The main wheel of a clockwork toy, with 54 teeth of module 0.5, 20° and a profile shift of −0.3, must turn the crankshaft 5.4 times as fast through this part, at 16.0 mm between centres and with up to 5 N on a tooth. Measured inward from the frame's inner face, that wheel lies from 0.65 to 1.45 mm; a second wheel, 0.5 mm thick with a 4 mm hole, must be carried from 3.6 to 4.1 mm and turn with the crankshaft; and the shaft's seat, 2.65 mm over a straight knurl, runs from 0.6 mm to a 3 mm shoulder at 4.45 mm. The yearly need is 200,000.

The ratio asks for ten teeth. A profile shift of +0.3 answers the wheel's −0.3, keeps the 16 mm centres, and leaves so small a pinion less undercut. Its tips measure 6.3 mm and its roots 4.05 mm.

The toothed part is 3.5 mm long, from 0.1 mm off the frame to the second wheel's face, so it also spaces that wheel. A 4 mm spigot, just under the root diameter, passes through the wheel's hole. Its end is staked over to a 4.6 mm lip, and the wheel and pinion then turn as one.

That staking settles the material: C260 brass spreads without cracking. The blank is turned with its bore and spigot, and the teeth are hobbed.

The bore is 2.55 mm, 0.1 mm smaller than the knurl's crests, so it grips when pressed up to the shaft's shoulder. It leaves 0.75 mm of brass under the tooth roots.

The model, in build123d:

```python
"""Crank pinion. z = 0 is the face against the second wheel, 3.6 mm inward from the frame's inner face; z runs toward the frame."""

from functools import cache
from math import acos, cos, degrees, pi, radians, sin, tan
from build123d import *

MODULE = 0.5
PRESSURE_ANGLE = 20
SHIFT = 0.3
CRANK_PINION_TEETH = 10
WHEEL_T = 0.5
CRANK_PINION_BORE, CRANK_SPIGOT_D = 2.55, 4
STAKE_LIP, STAKE_H = 0.3, 0.35
CRANK_WHEEL_X = 5.4
END_PLAY = 0.1
FRAME_X = 9.5


def step(start, length, angle):
    """The point that lies at a length and an angle from another."""
    return start[0] + length * cos(radians(angle)), start[1] + length * sin(radians(angle))


def pitch_radius(teeth):
    return MODULE * teeth / 2


@cache
def gear_outline(teeth, shift, backlash):
    """Involute teeth, the first on the x axis."""
    pitch, alpha = pitch_radius(teeth), radians(PRESSURE_ANGLE)
    base, root, tip = pitch * cos(alpha), pitch + MODULE * (shift - 1.25), pitch + MODULE * (shift + 1)
    thickness = MODULE * (pi / 2 + 2 * shift * tan(alpha)) - backlash

    def flank(r, side):
        roll = acos(min(base / r, 1))
        return step((0, 0), r, side * degrees(thickness / (2 * pitch) + tan(alpha) - alpha - tan(roll) + roll))

    start = max(base, root)
    with BuildSketch() as tooth:
        with BuildLine():
            for side in (-1, 1):
                ThreePointArc(*[flank(r, side) for r in (start, (start + tip) / 2, tip)])
                Line((0, 0), flank(start, side))
            Line(flank(tip, -1), flank(tip, 1))
        make_face()
    with BuildSketch() as gear:
        Circle(root)
        with PolarLocations(0, teeth):
            add(tooth.sketch)
    return gear.sketch


CRANK_PINION_L = FRAME_X - END_PLAY - CRANK_WHEEL_X - WHEEL_T
formed = True
teeth = CRANK_PINION_TEETH
length = CRANK_PINION_L
bore = CRANK_PINION_BORE
spigot = CRANK_SPIGOT_D
formed = formed

stake = spigot + 2 * STAKE_LIP
with BuildPart() as pinion:
    extrude(gear_outline(teeth, SHIFT, 0), length)
    with BuildSketch():
        Circle(spigot / 2)
    extrude(amount=-WHEEL_T)
    with BuildSketch(Plane.XY.offset(-WHEEL_T)):
        Circle(stake / 2 if formed else spigot / 2)
    extrude(amount=-STAKE_H * (1 if formed else (stake**2 - bore**2) / (spigot**2 - bore**2)))
    Cylinder(bore / 2, 4 * length, mode=Mode.SUBTRACT)

result = pinion.part
```
